Inside a small servo motor, this part carries the shaft's rear bearing and, on its back, the holding brake. Its front face is the datum.

- It slides from behind into a 108 mm bore and stops against a shoulder.
- Bearing: 40 mm outside, 12 mm wide, entering from the front. It must be free to move a little along the shaft's axis as the motor warms up.
- Brake: 74 mm outside, held by three M5 screws on a 62 mm circle, and to be centred on the shaft. It holds 6 N m.
- Four M5 screws come through the motor's wall, 9 mm behind the datum, 17 mm beside each diagonal.
- The winding's lead channel, 22 mm wide, passes from front to back, starting 38.5 mm from the axis.
- An M4 earth post stands beside the brake and must connect to the motor's body.
- 600 a year.

Bearing and brake must share one axis, so I turn both seats in one piece of 6061. The bearing seat is 40.02 mm, a sliding fit, and 12.3 mm deep, which gives the outer ring its small travel. A lip of 32 mm bore closes it at the back. The brake drops into a seat 74 mm wide and 2.5 mm deep, so its screws only clamp.

The outside is 107.92 mm and slides in by hand. The shield is 18.5 mm thick, enough for the side screws' M5 threads to lie within it. They keep it from turning and press metal on metal, which gives the earth post its path to the body. The force is small: 6 N m at 54 mm is 111 N over four screws.

A notch 36 mm wide is milled in from the rim to 37 mm from the axis, clear of the lead channel on every side.

The model, in FreeCAD:

```python
"""Wrist motor rear shield."""

import math
import FreeCAD as App
import Part
from FreeCAD import Vector

Z = Vector(0, 0, 1)
COARSE = {4: 0.7, 5: 0.8}
DRILL_POINT = 140


def polar(r, angle, z=0):
    return Vector(r * math.cos(math.radians(angle)), r * math.sin(math.radians(angle)), z)


def spaced(count, first=0):
    return [first + 360 * k / count for k in range(count)]


SLIP = 0.04
CHAMBER = 108
REAR = (17, 40, 12)  # rear bearing: bore, outside, width
BRAKE = 74
CENTRING = 2.5  # depth of the seats that centre the brake on its shield and the resolver on the brake
SIDE_SCREW_OFFSET = 17
EARTH_ANGLE = -10
POST_WIDTH = 22  # the stator's lead channel


def turned(profile):
    """Revolves a half section (radius, z) round the z axis, from the +y side."""
    points = [Vector(0, r, z) for r, z in profile]
    face = Part.Face(Part.makePolygon(points + points[:1]))
    return face.revolve(Vector(0, 0, 0), Z, 360)


def rear_shield():
    back = REAR[2] + 4
    top = back + CENTRING
    outside = CHAMBER / 2 - SLIP
    bearing = (REAR[1] + SLIP / 2) / 2
    seat = REAR[2] + 0.3
    shoulder = (REAR[1] - 8) / 2
    brake = BRAKE / 2
    lead, bore_lead = 0.8, 0.5
    outer = [
        (outside - lead, 0),
        (outside, lead),
        (outside, top - lead),
        (outside - lead, top),
    ]
    inner = [
        (bearing + bore_lead, 0),
        (bearing, bore_lead),
        (bearing, seat),
        (shoulder + bore_lead, seat),
        (shoulder, seat + bore_lead),
        (shoulder, back - bore_lead),
        (shoulder + bore_lead, back),
        (brake, back),
        (brake, top - bore_lead),
        (brake + bore_lead, top),
    ]
    return turned(outer + inner[::-1])


def lead_notch():
    """Notch for the stator's leads."""
    width, length, stock = POST_WIDTH + 14, 44, REAR[2] + 5 + CENTRING
    box = Part.makeBox(width, length, stock, Vector(-width / 2, BRAKE / 2, -0.5))
    return box.makeFillet(10, [e for e in box.Edges if e.BoundBox.ZLength > stock / 2])


def tapped(point, way, d, length):
    """A blind thread with its core hole, going into the part against its way."""
    pitch = COARSE[d]
    core, depth = d - pitch, length + 3 * pitch
    tip = core / 2 / math.tan(math.radians(DRILL_POINT / 2))
    tool = turned([
        (0, 0),
        (d / 2, 0),
        (d / 2, -length),
        (core / 2, -length),
        (core / 2, -depth),
        (0, -depth - tip),
    ])
    tool.Placement = App.Placement(point, App.Rotation(Z, way))
    return tool


def brake_taps():
    return [tapped(polar((BRAKE - 12) / 2, a, REAR[2] + 4), Z, 5, 11) for a in spaced(3, 90)]


def earth_tap():
    return tapped(polar((BRAKE + CHAMBER) / 4, EARTH_ANGLE, REAR[2] + 4 + CENTRING), Z, 4, 9)


def side_taps():
    """Four screws through the housing hold the rear shield: they take the brake's torque, and join the housing to the earth post."""
    z = REAR[2] / 2 + 3
    return [
        tapped(polar(CHAMBER / 2, a, z) + polar(SIDE_SCREW_OFFSET, a + s * 90), polar(1, a), 5, 17)
        for a, s in zip(spaced(4, 45), (-1, 1, -1, 1))
    ]


shield = rear_shield().cut(lead_notch())
for tap in [*brake_taps(), earth_tap(), *side_taps()]:
    shield = shield.cut(tap)

result = shield
Part.show(result)
```
